In front of a flail mower's hood hangs a curtain of 24 chains that stops stones, and this part carries it and closes the gap above it. It slides on the hood's vertical front wall; two cheek plates 831 mm apart are welded to its ends and slide with it outside the head's sides, which measure 830 mm over all and to which a bolt clamps each cheek; the chains hang at 33 mm pitch from a 10 mm rod, 24 mm ahead of that wall, which is set anywhere from level with the wall's lower edge to 150 mm below it, and each top link is 6 mm thick and 24 mm from front to back. The chains weigh 2.5 kg in all, thrown stones strike from behind, and 200 are needed a year for use in wet grass.

The apron has to shut a gap that grows to 150 mm, so its height follows from the travel. The upright wall is 182 mm tall and still overlaps the hood's front wall by 25 mm when right down.

I cut it from 2 mm DC01 and fold it once. The lip points forward and does two jobs: it stiffens the 831 mm span, and the chain rod lies on it. Each chain's top link passes through a slot 8 × 26 mm, leaving 1 mm round the link. The chains can swing but can't slide together and open a gap.

The upright wall stands 0.5 mm off the hood, enough for it to slide. It has no holes of its own for clamping, since the cheeks at its ends hold it.

The part in FreeCAD (millimetres):

```python
"""Apron. Slides on the hood's front wall and shuts the mouth above the curtain, whose chains hang through its lip.

x runs to the right from the middle, y forward from the mower's rear wall, z up from the floor.
Drawn pushed right up, with the lower edge of the hood's front wall at z = 325.
"""

from math import cos, radians, sin
import FreeCAD as App
import Part
from FreeCAD import Vector

SHEET = 2
HEAD_HALF = 410
HEAD_PLATE = 5
HEAD_OUT = HEAD_HALF + HEAD_PLATE
HOOD_FRONT = 1724
APRON_LIP = (1770, 320)
APRON_TOP = 500
APRON_GAP = 0.5
APRON_PLAY = 0.5  # between each cheek and the head's side, until the clamp draws the cheek in
APRON_HALF = HEAD_OUT + APRON_PLAY
CHAINS = 24
CHAIN_PITCH = 33
CHAIN_Y = 1748


def polar(radius, angle, centre=(0, 0)):
    return centre[0] + radius * cos(radians(angle)), centre[1] + radius * sin(radians(angle))


CHAIN_X = [(k - (CHAINS - 1) / 2) * CHAIN_PITCH for k in range(CHAINS)]
APRON_Y = HOOD_FRONT + APRON_GAP

front, lip = APRON_LIP

# The section of the bent sheet, drawn at its left end
bend = (APRON_Y + 2 * SHEET, lip + SHEET)
outer = [Vector(-APRON_HALF, *polar(2 * SHEET, angle, bend)) for angle in (180, 225, 270)]
inner = [Vector(-APRON_HALF, *polar(SHEET, angle, bend)) for angle in (270, 225, 180)]
top_outer = Vector(-APRON_HALF, APRON_Y, APRON_TOP)
top_inner = Vector(-APRON_HALF, APRON_Y + SHEET, APRON_TOP)
lip_under = Vector(-APRON_HALF, front, lip - SHEET)
lip_over = Vector(-APRON_HALF, front, lip)
section = Part.Wire([
    Part.LineSegment(top_outer, outer[0]).toShape(),
    Part.Arc(*outer).toShape(),
    Part.LineSegment(outer[2], lip_under).toShape(),
    Part.LineSegment(lip_under, lip_over).toShape(),
    Part.LineSegment(lip_over, inner[0]).toShape(),
    Part.Arc(*inner).toShape(),
    Part.LineSegment(inner[2], top_inner).toShape(),
    Part.LineSegment(top_inner, top_outer).toShape(),
])
part = Part.Face(section).extrude(Vector(2 * APRON_HALF, 0, 0))

# Rounded slots for the chains, through the lip
slot = Part.makeBox(8, 26, SHEET + 2, Vector(-4, CHAIN_Y - 13, lip - SHEET - 1))
slot = slot.makeFillet(2, [e for e in slot.Edges if e.BoundBox.ZLength > 1])
part = part.cut([slot.translated(Vector(x, 0, 0)) for x in CHAIN_X])

result = part
Part.show(result)
```
